A compartment door turns 90° about a pivot, driven with up to 2 N m by a brass pinion of 20 teeth, module 1.25 and 8.5 mm width, whose axis is 50 mm away. The toothed part hangs under the door's flat arm, which has two M3 threads 13 mm from the pivot and 50° apart, a 10 mm bearing bush that stands 3 mm out of its underside, and the tip of a 4 mm stop screw, 24 mm from the pivot and 31° to one side of the threads' middle on right doors, to the other on left ones. Seen from the turning arm, the pinion passes from 45° on one side of the threads' middle to 45° on the other. A sensor below must see a 6 × 6 mm magnet, 27 mm from the pivot and in line with the threads' middle, when the door is open; 2,400 a year, indoors, without grease.

A centre distance of 50 mm with a 20-tooth pinion gives 60 teeth and a pitch radius of 37.5 mm. The door uses only 15 of them, so I mould a segment of 17, one spare at each end.

Acetal runs dry against brass. The tooth force is 2/0.0375 = 53 N, which over 8 mm of width is about 13 MPa at the root.

A pocket leaves a 3 mm web at the top, with a toothed rim, a hub and a magnet cup under it, so no wall is very thick. The cup opens upward: the arm closes it once the sector is screwed on, and 1.8 mm of plastic remains toward the sensor. The hub's 10.2 mm bore clears the bush.

Holes for the stop screw's tip lie on both sides of the middle, so one mould serves right and left doors.

The model, in FreeCAD:

```python
"""Sector. A quarter of a wheel of 60 teeth: a toothed rim, a hub and a cup under a web. The door's arm shuts a magnet into the cup."""

import math
import FreeCAD as App
import Part
from FreeCAD import Vector

ROD_D = 8
DOOR_SWING = 90
MODULE = 1.25
SECTOR_TEETH = 60
BACKLASH = 0.15
MESH_ANGLE = 6
SECTOR_H, SECTOR_WEB, SECTOR_HUB, SECTOR_CUT, MAGNET_R = 8, 3, 15, 17, 27
SECTOR_ANGLE = DOOR_SWING / 2 - MESH_ANGLE
SECTOR_SCREW_R = 13
SECTOR_SCREW_ANGLES = (-25, 25)
MAGNET = 6
STOP_R = 24
STOP_ANGLE = 8


def polar(r, degrees):
    return Vector(r * math.cos(math.radians(degrees)), r * math.sin(math.radians(degrees)), 0)


def drill(spots, d, depth=400.0, z=0.0):
    """Pins for holes through the piece, or to a depth on both sides of a height."""
    return [Part.makeCylinder(d / 2, 2 * depth, spot + Vector(0, 0, z - depth)) for spot in spots]


def both_sides(spots):
    return [Vector(spot.x, side * spot.y, 0) for side in (-1, 1) for spot in spots]


UP = Vector(0, 0, 1)
SECTOR_SCREWS = [polar(SECTOR_SCREW_R, a) for a in SECTOR_SCREW_ANGLES]


def line(a, b):
    return Part.LineSegment(a, b).toShape()


def spline(points):
    curve = Part.BSplineCurve()
    curve.interpolate(points)
    return curve.toShape()


def teeth(count, numbers):
    """The edges of some involute teeth, 20 degrees, anticlockwise from gap to gap; tooth 0 lies on +x."""
    pitch, step = MODULE * count / 2, 360 / count
    base, root, tip = pitch * math.cos(math.radians(20)), pitch - 1.25 * MODULE, pitch + MODULE
    involute = lambda r: math.degrees(math.sqrt(max(r / base, 1) ** 2 - 1) - math.acos(min(base / r, 1)))
    half = lambda r: step / 4 - math.degrees(BACKLASH / 2 / pitch) + involute(pitch) - involute(r)
    radii = [root + (tip - root) * k / 5 for k in range(6)]
    edges = []
    for at in (n * step for n in numbers):
        right, left = ([polar(r, at + side * half(r)) for r in radii] for side in (-1, 1))
        edges.append(line(polar(root, at - step / 2), right[0]))
        edges.append(spline(right))
        edges.append(Part.Arc(right[-1], polar(tip, at), left[-1]).toShape())
        edges.append(spline(left[::-1]))
        edges.append(line(left[0], polar(root, at + step / 2)))
    return edges


root, span = MODULE * (SECTOR_TEETH / 2 - 1.25), SECTOR_CUT * 180 / SECTOR_TEETH
outline = teeth(SECTOR_TEETH, range(-(SECTOR_CUT // 2), SECTOR_CUT // 2 + 1))
outline += [line(polar(root, span), Vector(0, 0, 0)), line(Vector(0, 0, 0), polar(root, -span))]
sector = Part.Face(Part.Wire(outline)).extrude(UP * SECTOR_H)
sector = sector.fuse(Part.makeCylinder(SECTOR_HUB / 2, SECTOR_H)).removeSplitter()

# the pocket under the web, around the hub and the cup; its seam is turned away from the teeth
pocket_h = SECTOR_H - SECTOR_WEB
pocket = Part.makeCylinder(root - 2.2, pocket_h).cut(Part.makeCylinder(SECTOR_HUB / 2 + 0.1, pocket_h))
pocket = pocket.rotated(Vector(0, 0, 0), UP, 180)
pocket = pocket.cut(Part.makeCylinder(5, pocket_h, Vector(MAGNET_R, 0, 0)))
sector = sector.cut(pocket)

holes = drill([Vector(0, 0, 0)], ROD_D + 2.2)
holes += drill(SECTOR_SCREWS, 3.4)
holes += drill(both_sides([polar(STOP_R, SECTOR_ANGLE - STOP_ANGLE)]), 5)  # room for the stop screw's tip, on a right or a left door
holes += drill([Vector(MAGNET_R, 0, 0)], MAGNET + 0.2, MAGNET + 0.2, SECTOR_H)

result = sector.cut(holes)
Part.show(result)
```
